A gyroscope board of 13 x 14 x 1.6 mm has to ride rigidly beside a drone's camera, facing forward. It mounts on the flat side of the camera's bracket, whose front edge is 8 mm behind the board's back; two M2 threads there lie 18 and 24.5 mm behind the board's back, level with its middle, and the bracket's face is 7.7 mm sideways from that middle. The connector is on the board's back, 2.5 mm below its middle, its plug leaves toward the bracket's side, the board must come out with a key alone, and 200 are needed a year.

The gyroscopes measure what the camera does, so the board must not shift. It rests on a ledge 0.8 mm wide round a pocket, between two ears. An M2 set screw in the outer ear pinches it against the inner one, and comes loose with a key. Its nut sits in a hexagonal trap, because a thread in nylon this thin would soon wear.

Behind the board, the pocket is 8 mm deep for the connector. A 7.6 x 4 mm window lets the plug out sideways, ahead of the bracket's front edge.

A flange 14 mm long, 7 mm wide and 3.5 mm thick runs back from the block along the bracket's face, with two 2.4 mm holes for M2 screws.

Pocket, trap, window and flange face different ways, and only 200 are needed. PA12 printed from powder makes it in one piece, with walls of 1.2 mm beside the board and at least 2 mm round the pocket, and a 2.8 mm cheek at the nut.

The part in build123d (millimetres):

```python
"""Sensor holder. A block drawn about the back of its board, which lies between two ears; a set screw in the outer one pinches it.

The origin is the middle of the board's back; +z is forward, +y up and +x toward the bracket.
IMU_Y, IMU_Z and HOLDER_SCREWS count rearward and up from the camera's pitch axis."""

from build123d import *

HANG = (Align.CENTER, Align.CENTER, Align.MAX)
CLEAR = {2: 2.4, 2.5: 2.9, 3: 3.4, 4: 4.5}  # clearance holes by thread
BOARD_T = 1.6
IMU_SIZE = (13, 14)
IMU_Y = -32
IMU_Z = -29
IMU_PLAY = 0.2
IMU_SOCKET = (5, -2.5, 0)
HOLDER_DEPTH, HOLDER_WALL, HOLDER_CHEEK, HOLDER_EAR, HOLDER_SILL = 14, 1.2, 2.8, 7, 2
HOLDER_ROOM, HOLDER_LEDGE, HOLDER_WINDOW, HOLDER_NUT = 8, 0.8, (7.6, 4), (4.3, 1.6)  # room behind the board, the way of its plug, and the trap for a nut
HOLDER_FLANGE, HOLDER_SCREWS = (14, 7, 3.5), [(-14, IMU_Z), (-7.5, IMU_Z)]

(w, h), (length, width, t) = IMU_SIZE, HOLDER_FLANGE
inner, outer, height = w / 2 + HOLDER_WALL, -w / 2 - IMU_PLAY - HOLDER_CHEEK, h + 2 * (IMU_PLAY + HOLDER_WALL)
with BuildPart() as holder:
    with Locations(((inner + outer) / 2, 0, 0)):
        Box(inner - outer, height, HOLDER_DEPTH, align=HANG)
    chamfer(holder.edges().filter_by(Axis.Z).group_by(Axis.X)[0], 0.6)
    with Locations((inner, -height / 2, 0)):
        Box(inner + w / 2, HOLDER_WALL, HOLDER_SILL, align=(Align.MAX, Align.MIN, Align.MIN))
        Box(HOLDER_WALL, height, HOLDER_SILL, align=(Align.MAX, Align.MIN, Align.MIN))
    for x, thickness in ((outer, HOLDER_CHEEK), (w / 2, HOLDER_WALL)):
        with BuildSketch(Plane.YZ.offset(x)):
            with Locations((0, BOARD_T / 2)):
                Circle(HOLDER_EAR / 2)
        extrude(amount=thickness)
    with Locations((inner, 0, -HOLDER_DEPTH)):
        Box(t, width, length, align=(Align.MAX, Align.CENTER, Align.MAX))
    Box(w - 2 * HOLDER_LEDGE, h - 2 * HOLDER_LEDGE, HOLDER_ROOM, align=HANG, mode=Mode.SUBTRACT)
    with Locations((w / 2, IMU_SOCKET[1], 0)):
        Box(4, *HOLDER_WINDOW, align=HANG, mode=Mode.SUBTRACT)
    with BuildSketch(Plane.YZ):
        with Locations((0, BOARD_T / 2)):
            Circle(CLEAR[2] / 2)
    extrude(amount=outer, mode=Mode.SUBTRACT)
    with BuildSketch(Plane.YZ):
        with Locations((0, BOARD_T / 2)):
            RegularPolygon(HOLDER_NUT[0] / 2, 6, major_radius=False)
    extrude(amount=-w / 2 - IMU_PLAY - HOLDER_NUT[1], mode=Mode.SUBTRACT)
    with BuildSketch(Plane.YZ.offset(inner)):
        with Locations(*[(z - IMU_Z, IMU_Y - y) for y, z in HOLDER_SCREWS]):
            Circle(CLEAR[2] / 2)
    extrude(amount=-t, mode=Mode.SUBTRACT)

result = holder.part
```
